A tractor's front hitch is a welded frame that must come off the chassis as one unit. This part is the frame's joint face.

- The chassis ends in a flat 30 mm plate, 840 wide up to 270 high, then about 500 wide up to 490. Its M20 threads, measured from the centre line and its lower edge, are at height 50: ±120, ±320; at 230: ±80, ±150, ±255; at 320: ±150; at 440: ±150.
- On the front are welded two upright plates, 30 thick and 780 apart inside, up to height 270. A 12 mm floor joins at height 0 and a 12 mm shelf at 270.
- The hitch lifts 49 kN, 1.82 m ahead of the joint.
- Outdoors, painted.
- Ten a year.

The joint carries 49 kN × 1.82 m = 89 kN m, which tries to open it at the top. A flat plate against a flat plate handles that, so I plasma cut it from 30 mm S355 and drill it. No machined step is needed.

All fourteen bolts are used, in 22 mm clearance holes. Turning about the lower edge, the top pair takes 89 kN m × 440/919,400 mm² = 43 kN each, well inside an M20's preload.

The outline follows the chassis plate: full width where the upright plates are welded on, and a narrower tongue above. The tongue is the hardest-worked area, because nothing stiffens it above the shelf. If it stayed rigid, its four bolts would bend it with about 16 kN m, or 210 MPa over its 496 mm width. That is why it is as thick as the upright plates.

CAD program (CadQuery, mm):

```python
"""Hitch back plate. x runs across from the centre line and y up from the ground, so the lower edge is at y = 830; the joint face is z = 0."""

import cadquery as cq

CLEAR = {3: 3.4, 4: 4.5, 5: 5.5, 6: 6.6, 8: 9, 10: 11, 12: 13.5, 16: 17.5, 20: 22, 24: 25}
PLATE, NOSE_FOOT = 30, 830
HITCH_Y = 390  # inner face of the front hitch's side plates
NOSE_PLATE = [(-HITCH_Y - PLATE, NOSE_FOOT), (HITCH_Y + PLATE, NOSE_FOOT), (HITCH_Y + PLATE, 1100), (250, 1110), (235, 1320), (-235, 1320), (-250, 1110), (-HITCH_Y - PLATE, 1100)]
NOSE_BOLTS = [(way * y, z) for z, row in ((880, (120, 320)), (1060, (80, 150, 255)), (1150, (150,)), (1270, (150,))) for y in row for way in (-1, 1)]


result = (
    cq.Workplane("XY")
    .polyline(NOSE_PLATE)
    .close()
    .extrude(PLATE)
    .edges("|Z")
    .filter(lambda e: abs(e.Center().y - 1110) < 1)
    .fillet(30)
    .edges("|Z and >Y")
    .fillet(10)
    .faces(">Z")
    .workplane(origin=(0, 0, PLATE))
    .pushPoints(NOSE_BOLTS)
    .hole(CLEAR[20])
)
```
